Under the front edge of a carriage's driver's seat, on each side, an ornamental scroll stands between the side rail and the seat frame. The rail's top is level there and 60 mm wide: two 5 mm upright cheeks and, welded between them, a 4 mm strip, 50 mm wide, that stands 2 mm proud. The frame's underside is 275 mm above it, on a 40 mm wide tube. Take the point on the rail below the support as datum. Up to 2 kN comes down there when two people crowd to one end and sit forward. Ahead of the datum 160 mm is free, but for the footboard: it begins 74 mm ahead at the height of the rail's top and climbs forward at 33 degrees. From 80 mm behind it, the top 12 mm under the frame belong to another bar. The scroll is in plain view, outdoors, and feet will knock it. Make 6 a year.

A C shape carries the load and reads as a scroll. Its back is a half circle of 131.5 mm radius, which just fills the 275 mm with 12 mm bar. The load passes 131.5 mm from that back, so 2 kN bends it with 263 Nm. In mild steel 12 x 60 mm that is about 180 MPa. Bar 30 mm wide would see twice as much and yield.

The 60 mm width has a second use: the foot lies across the whole strip, so its load reaches the welds at the cheeks and doesn't rest on the middle of the strip alone.

At the top a 40 mm straight lies along the frame for the weld. Both ends then curl inward in three arcs each, from 85 down to 30 mm radius above and from 58 to 25 mm below. All are true arcs, rolled and bent cold. The upper curl reaches 131 mm ahead. The lower one reaches 64 mm and clears the footboard by 33 mm. It is welded at top and foot, then painted.

CAD program (CadQuery, mm):

```python
"""Seat volute, in the carriage's coordinates: x forward, y up, z across; the datum on the rail is at (1500, 845)."""

import math

import cadquery as cq

STRIP = (4, 50)
ARCH_TOP = 843
SEAT_Z = 1120
SEAT_BAR, VOLUTE_BAR = (12, 30), (12, 60)
VOLUTE_X, VOLUTE_UP, VOLUTE_DOWN = 1500, [40, (85, -110), (50, -150), (30, -150)], [(58, 130), (40, 150), (25, 140)]


def scroll(start, heading, steps):
    """Straights and bends (radius, angle) that run from start along heading."""
    path = cq.Workplane("XY").moveTo(*start)
    (x, y), way = start, math.radians(heading)
    for step in steps:
        if isinstance(step, tuple):
            radius, turn = math.copysign(step[0], step[1]), math.radians(step[1])
            cx, cy = x - radius * math.sin(way), y + radius * math.cos(way)
            middle, end = [
                (cx + radius * math.sin(a), cy - radius * math.cos(a)) for a in (way + turn / 2, way + turn)
            ]
            path = path.threePointArc(middle, end)
            (x, y), way = end, way + turn
        else:
            x, y = x + step * math.cos(way), y + step * math.sin(way)
            path = path.lineTo(x, y)
    return path.wire()


SCROLL_TOP = SEAT_Z - SEAT_BAR[0] / 2
VOLUTE_R = (SEAT_Z - ARCH_TOP - STRIP[0] / 2 - SEAT_BAR[0]) / 2
start = (VOLUTE_X, SCROLL_TOP)
thickness, width = VOLUTE_BAR

lower = (
    cq.Workplane("ZY", origin=(*start, 0))
    .rect(width, thickness)
    .sweep(scroll(start, 180, [(VOLUTE_R, 180), *VOLUTE_DOWN]), transition="transformed")
)
upper = (
    cq.Workplane("YZ", origin=(*start, 0))
    .rect(thickness, width)
    .sweep(scroll(start, 0, VOLUTE_UP), transition="transformed")
)

result = lower.union(upper)
```
